We need a fixed tube that leads a bundle of cables, 41 mm across, up through the hollow first axis of a palletizing robot. Take the base's seat for the reducer as zero, up positive. There the base has a round recess, 108 across and 6 deep, over an 80 mm opening. A stationary reducer output is screwed down on that face. It has a 94 mm mouth and carries an O-ring of 98 bore and 3 cord, which must seal on your part. Higher up, gear parts with a 96 mm bore spin round the tube in grease. A lip seal for a 90 mm shaft, in the turret's roof, runs on it between 167.5 and 179.5, and above the seal the roof goes on up to 187, with a 96 mm hole; the turret turns ±165° at up to 120°/s. Stay below 220. A rubber edge guard will be chosen to suit the top rim. 300 a year.

The lip seal sets the outside at 90 mm, which leaves 2 mm all round in the reducer's mouth and 3 mm to the spinning parts. I turn the sleeve from S355 hollow bar and leave the bar's 80 mm bore as it is. That matches the opening below and gives the 41 mm bundle about 19 mm all round to twist in.

A plain turned outside would not be fit for the lip seal: turning leaves a fine spiral that carries grease past the lip, and S355 has under 200 HB, where a seal's track usually has 45 HRC, about 430 HB. So from 165 mm to the top the outside is turned undersize, hard-chromed, and plunge-ground to 90 h11 and Ra 0.2 to 0.8 µm. At least 0.05 mm of chrome must be left all round after grinding.

The foot is a collar of 107.8 mm, 5.9 mm thick, in the 6 mm recess. The reducer traps it, so it needs no screws. It lies 0.1 mm below the base's face, so the reducer seats on the base and not on the collar, while the O-ring presses the collar down and seals on its top. The tube ends at 193 mm, 13.5 mm above the lip seal. The turret's roof turns round it up to 187 mm, which leaves 6 mm of free rim for the edge guard, so the guard may reach down 5 mm at most. Both ends of the bore have a 2 mm chamfer, and the top outer edge has 1.5 mm to lead the seal on.

The model, in build123d:

```python
"""Cable sleeve."""

import math
from build123d import *

UP = (0, 0, 1)
SLIP = 0.04
OUTPUT_1_Z = 585
SLEEVE_D, SLEEVE_BORE, SLEEVE_COLLAR, SLEEVE_TOP = 90, 80, (108, 6), 778
SLEEVE_PLAY = 0.1  # the collar lies so far under the reducer's seat, and the output seal presses it down


def facing(point, out):
    return Plane(point, z_dir=out).location


def contour(steps):
    """Corners (radius, height) of a half section given as (diameter, height) or (diameter, height, chamfer)."""
    points, corners = [Vector(s[0] / 2, s[1]) for s in steps], []
    for k, (step, point) in enumerate(zip(steps, points)):
        ends = (points[k - 1], points[(k + 1) % len(points)])
        corners += [point + (end - point).normalized() * step[2] for end in ends] if len(step) > 2 else [point]
    return [(round(p.X, 4), round(p.Y, 4)) for p in corners]


def turned(steps, point=(0, 0, 0), out=UP, rounds=()):
    """A half section revolved about the line through point along out; rounds: (corner's number, radius)."""
    with BuildPart() as part:
        with BuildSketch(Plane.XZ) as section:
            Polygon(*contour(steps), align=None)
            for k, radius in rounds:
                fillet(section.vertices().sort_by_distance((steps[k][0] / 2, steps[k][1]))[0], radius)
        revolve(axis=Axis.Z)
    return part.part.moved(facing(point, out))


def cut(*shapes):
    add([solid for shape in shapes for solid in shape.solids()], mode=Mode.SUBTRACT)


def drill(*groups):
    tools = []
    for holes in groups:
        over = holes.spot[1] if holes.spot else 0.5 * (not holes.reamed)
        mouth = [(0, over), (holes.spot[0], over), (holes.spot[0], 0), (holes.d, 0)] if holes.spot else [(0, over), (holes.d, over)]
        if holes.sink:
            mouth = [(0, over), (holes.d + 2 * (holes.sink + over), over), (holes.d, -holes.sink)]
        steps = [*mouth, (holes.d, -holes.depth)]
        if holes.through:
            steps.append((0, -holes.depth))
        else:
            core, length = holes.core, holes.drilled + holes.run_out
            steps += [(core, -holes.depth), (core, -length)] if length > holes.depth else []
            steps.append((0, -length - core / 2 / math.tan(math.radians(holes.tip / 2))))
        tool = turned(steps)
        tools += [tool.moved(facing(point, holes.out)) for point in holes.points]
    cut(*tools)


SLEEVE_LENGTH = SLEEVE_TOP - OUTPUT_1_Z
# Finished sizes: from z = 165 to the top, the outside is hard-chromed and plunge-ground for the lip seal
CABLE_SLEEVE = [
    (SLEEVE_BORE, -SLEEVE_COLLAR[1], 2), (SLEEVE_COLLAR[0] - 4 * SLIP, -SLEEVE_COLLAR[1], 0.5), (SLEEVE_COLLAR[0] - 4 * SLIP, -SLEEVE_PLAY),
    (SLEEVE_D, -SLEEVE_PLAY), (SLEEVE_D, SLEEVE_LENGTH, 1.5), (SLEEVE_BORE, SLEEVE_LENGTH, 2),
]
steps = CABLE_SLEEVE
holes = None

with BuildPart() as piece:
    with BuildSketch(Plane.XZ):
        Polygon(*contour(steps), align=None)
    revolve(axis=Axis.Z)
    if holes:
        drill(*holes.values())

result = piece.part
```
